A worker pushes a PVC joiner strip, 30 x 8 mm, into a tube at the tail of a sewer machine, and it arrives from any side, always bending flat. We need an entry that guides it in without a kink. The strip's bending strain may not pass 3.5%.

The tube is 40 mm outside and 36 mm inside. It passes through a steel post and ends 4 mm beyond the post's rear face, give or take 3 mm. Take that face and the tube's axis as datum. The post is 56 mm wide and has two M6 threads, 62 and 92 mm below the axis. Behind it there is free space.

Loads are a hand's push and the rubbing of the strip. The place is wet. Six a year.

Strain sets the curve. It is half the strip's depth over the radius of the bend, so a flare on a 130 mm radius seems enough, at 4 / 130 = 3.1%.

But the strip is flat and 30 mm wide, so in the round throat it rides on its edges, √(18² − 15²) = 9.95 mm from the axis. On that flare their path would bend on only 130 × 9.95 / 18 = 72 mm, and the strain would be 4 / 72 = 5.6%, over the 3.5% allowed. So the inside flares on a 210 mm radius all round. The edges then bend on 210 × 9.95 / 18 = 116 mm, at 4 / 116 = 3.4%. Over 110 mm of length the flare opens from 36 to about 98 mm and turns the strip by up to 32°.

At six a year a flare and its fixing tab in one piece call for printing. PA12 powder needs no tool, doesn't rust, and lets the strip slide. The flare's wall is 4 mm.

The tab is 10 mm thick and 48 mm wide, and runs down to the post's two threads. A seat 40.5 mm wide and 8 mm deep takes the tube's end. With the tube 1 to 7 mm in, it is always covered and never touches the floor. The 36 mm bore beyond continues the tube's own.

The part in CadQuery (millimetres):

```python
"""Feed mouth. The post's rear face is z = 0 and the tube's axis is Z; +Z points backward and +Y down."""

import math

import cadquery as cq

CLEAR = {5: 5.5, 6: 6.6, 8: 9, 10: 11, 12: 13.5, 16: 17.5}  # ISO 273 medium
JOINER_BEND = 210  # radius of the flare's inside, in lengthwise section; the strip's edges bend tighter, on 116
SPINDLE_BORE = 36
FEED_SEAT = 40.5
FEED_SEAT_DEPTH = 8
FEED_SCREWS = [(0, 62), (0, 92)]
MOUTH_L, MOUTH_WALL, MOUTH_TAB_W, MOUTH_TAB_T = 110, 4, 48, 10


def flare_point(bend, rise):
    """The point of the flare's section on the given bend radius, at a height above the tab."""
    x = SPINDLE_BORE / 2 + JOINER_BEND - math.sqrt(bend**2 - rise**2)
    return (x, MOUTH_TAB_T + rise)


inside, outside = JOINER_BEND, JOINER_BEND - MOUTH_WALL

flare = (
    cq.Workplane("XZ")
    .moveTo(*flare_point(inside, 0))
    .lineTo(*flare_point(outside, 0))
    .threePointArc(flare_point(outside, MOUTH_L / 2), flare_point(outside, MOUTH_L))
    .lineTo(*flare_point(inside, MOUTH_L))
    .threePointArc(flare_point(inside, MOUTH_L / 2), flare_point(inside, 0))
    .close()
    .revolve(360, (0, 0, 0), (0, 1, 0))
)

tab = (
    cq.Workplane("XY")
    .moveTo(0, FEED_SCREWS[1][1] / 2)
    .slot2D(FEED_SCREWS[1][1] + MOUTH_TAB_W, MOUTH_TAB_W, 90)
    .moveTo(0, 0)
    .circle(SPINDLE_BORE / 2)
    .extrude(MOUTH_TAB_T)
)

seat = cq.Workplane("XY").circle(FEED_SEAT / 2).extrude(FEED_SEAT_DEPTH)
screws = cq.Workplane("XY").pushPoints(FEED_SCREWS).circle(CLEAR[6] / 2).extrude(MOUTH_TAB_T)

result = tab.union(flare).cut(seat).cut(screws)
```
